- Joins a rail carriage to the crossbar that carries a wash head, and holds the roller that the head is clamped under.
- Datum: centre of the carriage's face; x right, y forward, z up.
- Carriage: 27 wide, M3 threads on a 20 square.
- Crossbar: z 18 to 42, with a groove 32.04 wide whose floor is at y 17. M4 screws from the front at x ±12, z 23 and 37; a 3 mm dowel at x -12, z 30.
- Side plates at x ±16: 4 mm pins at y 10.5 and M3 screws at y 4.5, all at z -18 and 0. The upper pins have collars 5.5 x 1.
- Roller: on an M4 screw, axis forward, z 76.15, middle at y 13.5; pulled up with 225 N.
- The head leaves a 14 wide notch. Above z 68.5 a lever sweeps everything in front of y 12.
- A bumper at z -75.5 must stop it after 52 mm of descent.
- 400 a year, damp.

Five neighbours must stand square to one another here, so one milled block of 6061-T6 carries all their seats.

The body is 32 wide and 17 thick, to fit the crossbar's groove. It reaches down to z -23.5, where it meets the bumper after 52 mm. At the back, two 1 mm lips hold the carriage: it is pushed against the left one, and the right one stands 0.2 off. The side plates sit on pins in 3.98 holes, with counterbores for the upper pins' collars, so friction does not set their height.

Above the crossbar a post 10 wide passes through the head's notch. At z 63 it steps back to 7 thick and ends at y 11, 1 mm behind the lever. There the roller bends it: 225 x 6/(10 x 7²/6) = 17 MPa, plus 3 in tension. Beside the post, the body's top has no holes. No neighbour needs one there, and it would open upward and keep spilt liquid in the aluminium; at x -8, one 2.5 across and 6 deep would leave only 12 - 8 - 2 - 1.25 = 0.75 mm to the thread of a crossbar screw.

The part in CadQuery (millimetres):

```python
"""Lift column.

The origin is the middle of the body's lower front edge; x runs right, y to the rear, z up. The brief's datum lies at (0, 17, 23.5)
and its y runs the other way. COLUMN_AT is this origin in the whole instrument, whose coordinates the constants use.
"""

import cadquery as cq

PITCH = {3: 0.5, 4: 0.7, 5: 0.8, 10: 1, 14: 1}  # metric coarse; M10 x 1 for hose fittings, M14 x 1 for drains
CLEAR = {3: 3.4, 4: 4.5, 5: 5.5}
LEAD_IN = 0.4
DOWEL_GRIP = 0.02
COLLAR_SEAT = (5.8, 1.2)
FOOT_H = 15
BASE_T = 2
SHEET_T = 1.5
BASE_Z = FOOT_H + BASE_T
DRIP_Z = BASE_Z + SHEET_T
BAY_CENTRE = 362
LIFT_RANGE = [-52, 1]
BAR_Y1 = 343
BAR_Z0 = 122
BAR_Z1 = 146
BAR_H = BAR_Z1 - BAR_Z0
BAR_SCREWS = (24, 14)
BUMPER_H = 10
COLUMN_W, COLUMN_Y0, COLUMN_Z0 = 32, 326, DRIP_Z + BUMPER_H - LIFT_RANGE[0]
BLOCK_WIDTH, COLUMN_LIP, COLUMN_LIP_Z1 = 27, 1, 120  # the rail's carriage lies between two lips on the column's back, and the left one squares it
POST_W, POST_Y1, POST_STEP_Y, POST_STEP_Z, POST_TOP_Z, SHOE_D = 10, 339, 332, 167, 186, 9
SHOE_PLAY = 0.1
BLOCK_Z = 104
BLOCK_HOLES = 20
RAIL_ROOM = 0.2  # rail and carriage are each pushed against the left flank of their seat as they are screwed down; the right flank stands off by this
CHEEK_DOWEL, CHEEK_DOWEL_Y, CHEEK_SCREW_Y, CHEEK_ZS = (4, 10), 332.5, 338.5, (86, 104)
DISPENSE_T, SUCTION_T, LID_T = 9, 13, 4.5
LEVER_T = 4
FINGER_SET = 0.7
DETENT_DEPTH = 0.1
HEAD_H = DISPENSE_T + SUCTION_T + LID_T
SHOE_Z = round(BAR_Z1 + HEAD_H + LEVER_T - DETENT_DEPTH - FINGER_SET + (SHOE_D - SHOE_PLAY) / 2, 2)
COLUMN_AT = (BAY_CENTRE, COLUMN_Y0, COLUMN_Z0)


def tapped(d, depth):
    """A blind thread, drilled four pitches deeper."""
    return d - PITCH[d], d, depth, depth + 4 * PITCH[d]  # for cboreHole


def dowel(d, depth):
    """A dowel's hole, with a lead-in."""
    return d - DOWEL_GRIP, d - DOWEL_GRIP + 2 * LEAD_IN, 90, depth  # for cskHole


def front(y, z):
    """A workplane that faces the front, at a place in the instrument."""
    return cq.Workplane("XZ", origin=(0, y - COLUMN_Y0, z - COLUMN_Z0))


thick, top = BAR_Y1 - COLUMN_Y0, BAR_Z1 - COLUMN_Z0
step_y, post_y1 = POST_STEP_Y - COLUMN_Y0, POST_Y1 - COLUMN_Y0
step_z, post_top = POST_STEP_Z - COLUMN_Z0, POST_TOP_Z - COLUMN_Z0
corner = (True, False, False)

lips = (
    cq.Workplane(origin=(0, thick, 0))
    .box(COLUMN_W, COLUMN_LIP, COLUMN_LIP_Z1 - COLUMN_Z0, centered=corner)
    .cut(cq.Workplane(origin=(RAIL_ROOM / 2, thick, 0)).box(BLOCK_WIDTH + RAIL_ROOM, COLUMN_LIP, top, centered=corner))
)
post = (
    cq.Workplane("YZ")
    .polyline([(0, top), (post_y1, top), (post_y1, post_top), (step_y, post_top), (step_y, step_z), (0, step_z)])
    .close()
    .extrude(POST_W / 2, both=True)
)
column = cq.Workplane().box(COLUMN_W, thick, top, centered=corner).union(lips).union(post)

column = (
    column.copyWorkplane(front(COLUMN_Y0, BAR_Z1 - BAR_H / 2))
    .rarray(*BAR_SCREWS, 2, 2)
    .cboreHole(*tapped(4, 10))
    .pushPoints([(-BAR_SCREWS[0] / 2, 0)])
    .cskHole(*dowel(3, thick))
    .copyWorkplane(front(COLUMN_Y0, BLOCK_Z))
    .rarray(BLOCK_HOLES, BLOCK_HOLES, 2, 2)
    .cboreHole(CLEAR[3], 6, 4, thick)
)

for side in (-1, 1):
    cheek = cq.Workplane(cq.Plane((side * COLUMN_W / 2, 0, 0), (0, 1, 0), (side, 0, 0)))
    screws, dowels = (
        [(y - COLUMN_Y0, side * (z - COLUMN_Z0)) for z in CHEEK_ZS] for y in (CHEEK_SCREW_Y, CHEEK_DOWEL_Y)
    )
    column = (
        column.copyWorkplane(cheek)
        .pushPoints(screws)
        .cboreHole(*tapped(3, 6))
        .pushPoints(dowels)
        .cskHole(*dowel(CHEEK_DOWEL[0], COLUMN_W / 2))
        .pushPoints(dowels[1:])
        .hole(*COLLAR_SEAT)
    )

result = column.copyWorkplane(front(POST_STEP_Y, SHOE_Z)).pushPoints([(0, 0)]).hole(4, POST_Y1 - POST_STEP_Y)
```
